To zero a robot joint, the fitter lays a flat blade, 8 mm thick, into a groove on each side of the joint. One groove is cut in the turning link. The other has to be on a small separate piece on the fixed link, and that is your part. Two joints use it.

Datum is the midpoint between two M4 threads, 44 apart and 11 deep, in a flat seat. The blade crosses the datum at right angles to the line of the threads, and its edge must rest 7 above the seat. The turning link sweeps past on one side, at least 14 from the line of the threads, so stay clear of it. On the other side, one of the two joints has a shoulder, 5 high, 13 from that line. The blade is set by hand, so there is no load to speak of. Welding dust settles everywhere. We need 600 a year, two for each robot.

The groove is all that matters here: just over 8 mm wide for the blade, 3 mm deep, and square to the line of the screws. With its floor 7 mm above the seat, the block comes to 10 mm thick. A groove exactly as wide as the blade leaves no clearance to lay it in by hand, and anodising narrows the groove further. So I make it between 8.03 and 8.06 mm wide, measured after anodising, and draw it in the middle, at 8.045 mm. The blade lies in the turning link's groove too, which is drawn 8 mm wide on both joints, so I've asked the designers of those links for the same 8.03 to 8.06 mm, measured on the finished link.

The block is 26 mm wide, which leaves at least 1 mm to the turning link, and the groove runs right across that width so the blade can pass out to its partner. The block's other edge comes right up to the shoulder, with no gap, so I mill the width to 26 mm or up to 0.2 mm less, never more. The groove is open at both ends, so dust wipes out. At 62 mm long, the block has 9 mm beyond each screw's centre.

The M4 heads sink 4.5 mm deep, just below the surface, so the blade can't ride on them. That leaves 5.5 mm of metal under each head.

With hardly any load, 6061 is strong enough. I mill the block from flat bar, tumble off the burrs and anodise it.

CAD program (build123d, mm):

```python
"""Zero mark."""

import math
from typing import NamedTuple
from build123d import *

class Skim(NamedTuple):
    """A whole side faced off at level; way points out of the metal, high is the stock on it."""
    what: str
    way: str
    level: float
    high: float


class Cut(NamedTuple):
    """A milled seat, pocket or bore with its floor at level and high of metal over it.
    hollow: the diameter that is open already; mouth: the level of a fit's lead-in chamfer."""
    what: str
    way: str
    level: float
    high: float
    shape: list
    hollow: float = 0
    mouth: float | None = None


class Gland(NamedTuple):
    """A milled face groove for an O-ring, round the place at, in the face at level."""
    what: str
    way: str
    level: float
    at: tuple
    inside: float
    wide: float
    deep: float


class Ramp(NamedTuple):
    """The lead-in for an O-ring, at the mouth of a bore of diameter d in the face at level."""
    what: str
    way: str
    level: float
    at: tuple
    d: float


class Holes(NamedTuple):
    """Like holes that enter at level: "drill", "tap" or "ream". sink: a counterbore (diameter, depth); over: metal above level; tip: the drill's point."""
    what: str
    way: str
    level: float
    at: list
    d: float
    depth: float
    kind: str = "drill"
    sink: tuple | None = None
    over: float = 0
    tip: float | None = None


def circle(d, u=0, v=0):
    """Outlines are circles (u, v, radius), anticlockwise, joined by tangents; a negative radius is hollow."""
    return [(u, v, d / 2)]


def oblong(u0, u1, v0, v1, r):
    return [(u0 + r, v0 + r, r), (u1 - r, v0 + r, r), (u1 - r, v1 - r, r), (u0 + r, v1 - r, r)]


def groove(u0, u1, v=0):
    """The outline of a groove for the zero gauge."""
    half = (GAUGE + GAUGE_PLAY) / 2
    return oblong(u0, u1, v - half, v + half, 3.5)


def polar(r, angle, u=0, v=0):
    return u + r * math.cos(math.radians(angle)), v + r * math.sin(math.radians(angle))


EDGE = 0.5
DRILL_POINT = 140
PITCH = {3: 0.5, 4: 0.7, 5: 0.8, 6: 1, 8: 1.25, 10: 1.5, 12: 1.75}
TAP_DRILL = {3: 2.5, 4: 3.3, 5: 4.2, 6: 5, 8: 6.8, 10: 8.5, 12: 10.2}
CLEAR = {3: 3.4, 4: 4.5, 5: 5.5, 6: 6.6, 8: 9, 10: 11}
SINK = {4: 8, 5: 10, 6: 11, 8: 14.5, 10: 17.5}
GAUGE = 8
GAUGE_PLAY = 0.045  # the groove measures 8.03 to 8.06 after anodising, and is drawn in the middle
GAUGE_DEEP = 3
RAMP_ANGLE = 20
RAMP_LONG = 2
MARK_SIZE = (26, 62, 10)
MARK_SCREWS = [(0, -22), (0, 22)]
MARK_OUTLINE = oblong(-MARK_SIZE[0] / 2, MARK_SIZE[0] / 2, -MARK_SIZE[1] / 2, MARK_SIZE[1] / 2, 3)


def clear(what, way, level, at, size, through, grip=None, over=0):
    """Clearance holes through a wall; with grip, counterbored to leave that much under the head."""
    return Holes(what, way, level, at, CLEAR[size], through + 1, sink=grip and (SINK[size], through - grip), over=over)


MARK_CUTS = [
    clear("screws", "+Z", MARK_SIZE[2], MARK_SCREWS, 4, MARK_SIZE[2], 5.5),
    Cut("setting groove", "+Z", MARK_SIZE[2] - GAUGE_DEEP, GAUGE_DEEP, groove(-MARK_SIZE[0] / 2 - 6, MARK_SIZE[0] / 2 + 6)),
]


def toward(way):
    return Vector(*(float(way[0] + "1") * (way[1] == axis) for axis in "XYZ"))


def point(axis, level, u=0, v=0):
    """The point at level on an axis; u and v are the other two coordinates, in the order x, y, z."""
    return Vector(*{"X": (level, u, v), "Y": (u, level, v), "Z": (u, v, level)}[axis[-1]])


def seat(way, level, u=0, v=0, spin=0):
    """A place whose z points the way given."""
    return Location(Plane(point(way, level, u, v), x_dir=point(way, 0, 1, 0), z_dir=toward(way))) * Rot(0, 0, spin)


def arcs(shape):
    """For each circle of an outline: the points where the outline meets it, is half way round it, and leaves it."""
    pairs = zip(shape, shape[1:] + shape[:1])
    normals = [math.degrees(math.atan2(b[1] - a[1], b[0] - a[0]) - math.acos((a[2] - b[2]) / math.dist(a[:2], b[:2]))) for a, b in pairs]
    sweeps = [(normals[k] - normals[k - 1]) % 360 - 360 * (r < 0) for k, (_, _, r) in enumerate(shape)]
    return [[polar(r, normals[k - 1] + sweeps[k] * share, u, v) for share in (0, 0.5, 1)] for k, (u, v, r) in enumerate(shape)]


def outline(axis, level, shape):
    if len(shape) == 1:
        u, v, r = shape[0]
        return Wire([Edge.make_circle(r, Plane(point(axis, level, u, v), x_dir=point(axis, 0, *polar(1, 97)), z_dir=point(axis, 1)))])
    bends = [[point(axis, level, *p) for p in arc] for arc in arcs(shape)]
    return Wire([edge for arc, after in zip(bends, bends[1:] + bends[:1]) for edge in (Edge.make_three_point_arc(*arc), Edge.make_line(arc[2], after[0]))])


def sketch(axis, level, shape):
    return Face(outline(axis, level, shape))


def corners(axis, level, places):
    return Face(Wire.make_polygon([point(axis, level, *p) for p in places]))


def pad(axis, start, end, shape, mode=Mode.ADD):
    """Extrudes an outline along an axis from one level to another."""
    extrude(sketch(axis, start, shape), amount=abs(end - start), dir=point(axis, math.copysign(1, end - start)), mode=mode)


def drill_depth(holes):
    """How deep the drill's full diameter goes: past the thread or the reamed length."""
    return holes.depth + {"drill": 0, "ream": 1}.get(holes.kind, 2 * PITCH.get(holes.d, 0))


def drill_size(holes):
    return TAP_DRILL[holes.d] if holes.kind == "tap" else holes.d - 0.2 * (holes.kind == "ream")


def cutters(feature):
    """The room that a feature's tools sweep."""
    way, out = feature.way, toward(feature.way)
    if isinstance(feature, Holes):
        r, core, deep, top = feature.d / 2, drill_size(feature) / 2, drill_depth(feature), feature.over + 0.5
        profile = [(0, top), *([(feature.sink[0] / 2, top), (feature.sink[0] / 2, -feature.sink[1]), (r, -feature.sink[1])] if feature.sink else [(r, top)])]
        profile += [(r, -feature.depth), *[(core, -feature.depth), (core, -deep)] * (core < r), (0, -deep - core / math.tan(math.radians((feature.tip or DRILL_POINT) / 2)))]
        tool = Solid.revolve(corners("Y", 0, profile), 360, Axis.Z)
        return [tool.moved(seat(way, feature.level, *p, spin=7)) for p in feature.at]
    if isinstance(feature, Gland):
        profile = [(feature.inside / 2 + r, z) for r, z in ((0, 0.5), (0, -feature.deep), (feature.wide, -feature.deep), (feature.wide, 0.5))]
        return [Solid.revolve(corners("Y", 0, profile), 360, Axis.Z).moved(seat(way, feature.level, *feature.at, 97))]
    if isinstance(feature, Ramp):
        r, flare = feature.d / 2, math.tan(math.radians(RAMP_ANGLE))
        profile = [(0, -RAMP_LONG - 1), (r - flare, -RAMP_LONG - 1), (r + flare * (RAMP_LONG + 0.5), 0.5), (0, 0.5)]
        return [Solid.revolve(corners("Y", 0, profile), 360, Axis.Z).moved(seat(way, feature.level, *feature.at, 97))]
    shape = circle(2000) if isinstance(feature, Skim) else feature.shape
    if isinstance(feature, Cut) and feature.mouth is not None:
        (u, v, r), mouth = shape[0], abs(feature.mouth - feature.level)
        profile = [(0, 0), (r, 0), (r, mouth - EDGE), (r + EDGE + 0.3, mouth + 0.3), (0, mouth + 0.3)]
        return [Solid.revolve(corners("Y", 0, profile), 360, Axis.Z).moved(seat(way, feature.level, u, v, 97))]
    return [Solid.extrude(sketch(way, feature.level, shape), out * (feature.high + 0.5))]


def machine(features, frame=Location()):
    """Cuts the features; frame turns those that lie at an angle to the piece's axes."""
    for feature in features:
        add([cutter.moved(frame) for cutter in cutters(feature)], mode=Mode.SUBTRACT)


with BuildPart() as mark:
    pad("Z", 0, MARK_SIZE[2], MARK_OUTLINE)
    machine(MARK_CUTS)

result = mark.part
```
